We need the panel that closes the tail end of a survey drone's body, between two flat decks 40 mm apart. It also lets warm air out, through at least 400 mm² of opening.

Measure from the body's centre, with y negative towards the panel. The decks' edge runs at y -137 between x ±64.5, then slants to x ±91.2, y -122.3. From these two points the flanks of the arm hinges run inward at 45°, and the panel ends there. Each deck is 2 mm thick, with 3.4 mm holes at (0, -131.5) and (±77, -123.5). Inside, a converter 14 mm high reaches y -126 within x ±30.

The panel carries only its own weight and knocks in handling. It works outdoors in dry weather, up to 35 °C. We build 60 a year and can't pay for moulds.

The panel has to follow a bent deck edge, hold screws from above and below, and breathe. Printing it in PA12 gives the wall, the slanted ends and the screw bosses in one piece without a mould.

The wall is 2.5 mm thick and the full 40 mm high. Its ends stop 0.3 mm short of the hinge flanks, so that it drops in between them. Three bosses of 8.4 mm stand at the decks' holes, with 2.3 mm pilots, 9 mm deep from each end, for 2.9 mm tapping screws. The middle boss reaches y -127.3 and so clears the converter by 1.3 mm. It is cut away between 9.5 and 30.5 mm of height, which leaves only 0.5 mm beyond each of its pilots.

Eight slots of 3 x 20 mm, four on each side, give 480 mm² for the air. Shallow recesses mark the two bends.

The model, in build123d:

```python
"""Tail panel."""

from math import cos, radians, sin
from build123d import *

DECK_GAP = 40
NOSE_X, NOSE_Y, SIDE_X, SIDE_Y, CORNER_R = 64.5, 137, 128, 80, 151
WALL = 2.5
NOSE_BOSSES = [(-77, -123.5), (0, -131.5), (77, -123.5)]
BUTTON_D = 16
ROOT_W = 44
PILOT = 2.3
UP = (0, 0, 1)
DOWN = (0, 0, -1)
FORE = (0, -1, 0)
UNDER_FACE = (Align.CENTER, Align.CENTER, Align.MAX)
CUT = Mode.SUBTRACT


def at(point, way=UP):
    """A place whose z points along way: out of the work, for a hole or a screw."""
    return Location(Plane(origin=point, z_dir=way))


def level(z, points, way=UP):
    return [at((x, y, z), way) for x, y in points]


def swung(x, y, angle):
    return x * cos(radians(angle)) - y * sin(radians(angle)), x * sin(radians(angle)) + y * cos(radians(angle))


def mirrored(half):
    """A closed outline from its right half."""
    return half + [(-x, y) for x, y in reversed(half)]


def block(x, y, z, mode=Mode.ADD):
    with Locations((min(x), min(y), min(z))):
        Box(abs(x[1] - x[0]), abs(y[1] - y[0]), abs(z[1] - z[0]), align=(Align.MIN,) * 3, mode=mode)


def drill(places, d, depth):
    with Locations(*places):
        Cylinder(d / 2, depth, align=UNDER_FACE, mode=CUT)


def deck_outline():
    inner, outer = swung(CORNER_R, -ROOT_W / 2, -45), swung(CORNER_R, ROOT_W / 2, -45)
    quarter = [(NOSE_X, -NOSE_Y), inner, outer, (SIDE_X, -SIDE_Y)]
    return mirrored(quarter + [(x, -y) for x, y in reversed(quarter)])


def panel_outline(way, bosses):
    """The stretch of wall between two hinge roots, with its screw bosses."""
    with BuildSketch() as wall:
        rim = Polygon(*deck_outline(), align=None)
        offset(rim, -WALL, kind=Kind.INTERSECTION, mode=CUT)
        with Locations(*bosses):
            Circle(4.2)
        with PolarLocations(CORNER_R, 4, 45):
            Rectangle(80, ROOT_W + 0.6, mode=CUT)
    return wall.faces().sort_by(Axis((0, 0, 0), way))[-1]


nose = False

with BuildPart() as panel:
    extrude(panel_outline(FORE, NOSE_BOSSES), DECK_GAP, dir=UP)
    drill(level(DECK_GAP, NOSE_BOSSES) + level(0, NOSE_BOSSES, DOWN), PILOT, 9)
    block((-13, 13), (-NOSE_Y + WALL, -NOSE_Y + 12), (9.5, DECK_GAP - 9.5), CUT)  # parts the middle boss; the nose panel, made by the same code, has its button's nut here
    for s in (-1, 1):  # shallow recess at each bend, for looks only
        block((s * (NOSE_X - 3), s * (NOSE_X + 2)), (-NOSE_Y, -NOSE_Y + 0.7), (13, 27), CUT)
    if nose:
        drill([at((0, -NOSE_Y, DECK_GAP / 2), FORE)], BUTTON_D + 0.3, WALL)
    else:
        for x in (-44, -36, -28, -20, 20, 28, 36, 44):  # air outlet
            block((x - 1.5, x + 1.5), (-NOSE_Y, -NOSE_Y + WALL), (10, 30), CUT)

result = panel.part
```
